At a drone's tail, one bracket joins the avionics, the rear cowl and the rear radar to a cast crossbeam. Measure from the centre line, the crossbeam's top and its forward screw row. The crossbeam has M4 threads 120 mm to each side, at 0 and 49 mm aft, and ends 53.5 mm aft. On top go a circuit tray, with M4 screws 118 mm to one side and 22 mm to the other, 25.5 mm aft; a fuse holder with an M4 screw from below, 40 mm to the second side and 45.5 mm aft; and a taped-on flight controller of 60 by 48 mm. A cable grommet for a 20 mm hole in a 2 mm wall sits 40 mm to the second side, 21.5 mm aft. The cowl's bosses and the radar meet an upright plane 60.5 mm aft: the cowl 108 mm to each side, 32.5 and 50.5 mm up, the radar on the centre line, 55.5 and 71.5 mm down. It is damp and vibrates. Yearly: 2,000.

Everything here lies on two planes at a right angle, so a bent sheet does it without joints. At this volume laser and press brake need no die of their own. 5052-H32 bends well and resists corrosion, and 2 mm fits the grommet.

The plate is 260 mm wide and lies on the crossbeam. All three flanges are bent at its rear edge, with an inside radius of 2 mm. Two ears, 74 mm wide, go up 58.5 mm to the cowl's bosses. Between them a tab, 100 mm wide, goes down 79.5 mm behind the crossbeam for the radar. Their outer faces share the one plane, 60.5 mm aft, as the neighbours ask. Gaps of 4 mm between tab and ears let them bend opposite ways without tearing.

The tray's screws come from above into thin sheet, so two 5.4 mm holes take clinch nuts. The other screw holes are 4.5 mm, with a little play for alignment.

The part in build123d (millimetres):

```python
"""Deck. z is 0 on the crossbeam's top. y points to the tail, and the forward screw row is at y = 296.5; x points to the side of the tray's farther screw.
HUB_AT, DECK_WAY and FUSE_AT count x and y the other way."""

from build123d import *

DRAFT = 1
CLEAR = {3: 3.4, 4: 4.5, 5: 5.5}
REAR_Z = 660
TRAY_Z = 23.5
TRAY_NODE = (120, 295.75)
DECK_SCREWS = [(side * TRAY_NODE[0], y) for side in (-1, 1) for y in (296.5, 345.5)]
SHEET, SHEET_R = 2, 2  # brackets
DECK_X, DECK_Y, DECK_EAR, DECK_TAB = 130, (291, 353), (54, 128, 742), (50, 604)
COWL_SCREWS, REAR_RADAR_Z = [(x, z) for x in (-108, 108) for z in (716, 734)], 620
RADAR_SCREWS = (-8, 8)
HUB_AT = (-48, -322)
HUB_EAR_X = 70
CLINCH_HOLE = 5.4
DECK_WAY = (40, -318)
DECK_GROMMET = (20, 15, 25)
FUSE_AT = (40, -342)


def outline(points, radius=0.0):
    """The radius rounds all corners; a point (x, y, radius) rounds its own."""
    corners = [tuple(point[:2]) for point in points]
    anticlockwise = sum(x * v - y * u for (x, y), (u, v) in zip(corners, [*corners[1:], corners[0]])) > 0
    with BuildSketch() as sketch:
        Polygon(*(corners if anticlockwise else corners[::-1]), align=None)
        if radius:
            fillet(sketch.vertices(), radius)
        for x, y, own in [point for point in points if len(point) == 3]:
            fillet(sketch.vertices().sort_by_distance((x, y, 0))[0], own)
    return sketch.sketch


def box(x0, x1, y0, y1, radius=0.0):
    return outline([(x0, y0), (x1, y0), (x1, y1), (x0, y1)], radius)


def disc(x, y, d):
    return Face(Wire.make_circle(d / 2, Plane((x, y, 0))))


def prism(sketch, start, end, draft=0.0, plane=Plane.XY, blend=0.0):
    """The sketch drawn out from start to end along the plane's normal; it narrows by the draft as it goes, and blend rounds the edges of its end."""
    face, way = (plane.offset(start) * sketch).face(), plane.z_dir * (end - start)
    solid = Solid.extrude_taper(face if face.normal_at().dot(way) > 0 else -face, way, draft) if draft else Solid.extrude(face, way)
    return solid.fillet(blend, solid.edges().group_by(Axis((0, 0, 0), way))[-1]) if blend else solid


def pad(sketch, start, end, draft=DRAFT, plane=Plane.XY, blend=0.0):
    add(prism(sketch, start, end, draft, plane, blend))


def pocket(sketch, start, end, draft=DRAFT, plane=Plane.XY, blend=0.0):
    add(prism(sketch, start, end, draft, plane, blend), mode=Mode.SUBTRACT)


def spot(x, y, z, up=(0, 0, 1)):
    """The place of a screw: its head bears here, and looks toward up."""
    return Location(Plane((x, y, z), z_dir=up))


def rod(place, d, depth, start=0.0):
    return place * Solid.make_cylinder(d / 2, depth - start, Plane((0, 0, -depth)))


def drilled(places, d, depth, start=-2.0):
    add([rod(place, d, depth, start) for place in places], mode=Mode.SUBTRACT)


SIDE = Plane.YZ


def bent_flange(x0, x1, y, way, reach):
    """A flange at the edge y of a flat sheet on z = 0, bent up (1) or down (-1) until it reaches z = reach."""
    centre, outer = (SHEET + SHEET_R if way > 0 else -SHEET_R), SHEET + SHEET_R
    with BuildSketch() as section:
        with Locations((y, centre)):
            Circle(outer)
            Circle(SHEET_R, mode=Mode.SUBTRACT)
        add(box(y, y + outer, *sorted((centre, centre - way * outer))), mode=Mode.INTERSECT)
        add(box(y + SHEET_R, y + outer, *sorted((centre, reach))))
    return prism(section.sketch, x0, x1, 0, SIDE)


CLINCH_NUTS = [(HUB_AT[0] + x, HUB_AT[1]) for x in (-HUB_EAR_X, HUB_EAR_X)]
DECK_HOLES = [*[(x, y, CLEAR[4]) for x, y in DECK_SCREWS], (-DECK_WAY[0], -DECK_WAY[1], DECK_GROMMET[0]), (-FUSE_AT[0], -FUSE_AT[1], CLEAR[4]), *[(-x, -y, CLINCH_HOLE) for x, y in CLINCH_NUTS]]
DECK_FLANGES = [(x0, x1, 1, DECK_EAR[2] - REAR_Z - TRAY_Z) for x0, x1 in (DECK_EAR[:2], (-DECK_EAR[1], -DECK_EAR[0]))] + [(-DECK_TAB[0], DECK_TAB[0], -1, DECK_TAB[1] - REAR_Z - TRAY_Z)]
DECK_FLANGE_HOLES = [(x, z - REAR_Z - TRAY_Z) for x, z in COWL_SCREWS + [(0, REAR_RADAR_Z + z) for z in RADAR_SCREWS]]
DECK_PLAN = [(DECK_X, DECK_Y[1] - 3), (DECK_X, DECK_Y[0]), (-DECK_X, DECK_Y[0]), (-DECK_X, DECK_Y[1] - 3)]
plan = DECK_PLAN
edge = DECK_Y[1]
holes = DECK_HOLES
flanges = DECK_FLANGES
flange_holes = DECK_FLANGE_HOLES

with BuildPart() as sheet:
    pad(outline(plan), 0, SHEET, 0)
    for x0, x1, way, reach in flanges:
        pad(box(x0, x1, plan[0][1], edge), 0, SHEET, 0)
        add(bent_flange(x0, x1, edge, way, reach))
    for x, y, d in holes:
        pocket(disc(x, y, d), 0, SHEET, 0)
    drilled([spot(x, edge + SHEET_R + SHEET, z, (0, 1, 0)) for x, z in flange_holes], CLEAR[4], SHEET)

result = sheet.part
```
